A hinged panel closes the blower room of a pass box against a foam gasket. It must stop at the right squeeze however hard the fitter tightens it. Design the stop that its screws pull it onto.

The datum is the flat steel frame on which the stop stands. The inner side of the panel's 1.2 mm skin has to come to rest 33.8 in front of that. An M4 x 8 button-head screw comes through the skin with a 0.8 washer under its head. Beside the stop's axis, the frame's opening begins 8 away on one side and the gasket 7 away on the other.

The foam pushes back with about 30 N at the panel's free side; the screw's own tension, say 1,250 N, is far more. Two per box, 600 a year.

Length is what matters here, since it sets the gasket's squeeze: 33.8 from end to end. The strip between opening and gasket allows a radius of 7 at most; a 10 mm bar leaves room for a weld round the foot.

The screw reaches 8 - 0.8 - 1.2 = 6 into the post. The M4 thread is 8 deep in a hole drilled 12 deep, so the screw clamps the panel before it runs out of thread. Its 1,250 N on the ring of about 66 mm² left round the thread is 19 MPa, so the post doesn't shorten noticeably.

It is parted from bright stainless 304 bar, which needs no turning on its outside, then drilled and tapped in a jig. A 0.4 chamfer breaks the edge at the panel's end.

The model, in OpenSCAD:

```openscad
// Panel post.

$fn = 96;

SKIN = 1.2;
REBATE = 35;  // from the panel's outer face back to the frame
BUSH_LEAD = 0.4;
M4_PITCH = 0.7;
PANEL_POST_D = 10;
PANEL_POST_L = REBATE - SKIN;
PANEL_POST_THREAD = 8;
PANEL_POST_BORE = 12;
eps = 0.01;

// A hole from the top face, z = 0, down to depth
module hole(r, depth) {
    translate([0, 0, -depth])
        cylinder(r = r, h = depth + eps);
}

// Tapped M4 and welded to the frame, it stops the panel at its gasket's squeeze.
// The panel rests on its top at z = 0; its foot stands on the frame at z = -33.8
module panel_post() {
    difference() {
        rotate_extrude()
            polygon([
                [0, -PANEL_POST_L],
                [PANEL_POST_D / 2, -PANEL_POST_L],
                [PANEL_POST_D / 2, -BUSH_LEAD],
                [PANEL_POST_D / 2 - BUSH_LEAD, 0],
                [0, 0]
            ]);
        hole((4 - M4_PITCH) / 2, PANEL_POST_BORE);
        hole(4 / 2, PANEL_POST_THREAD);
    }
}

panel_post();
```
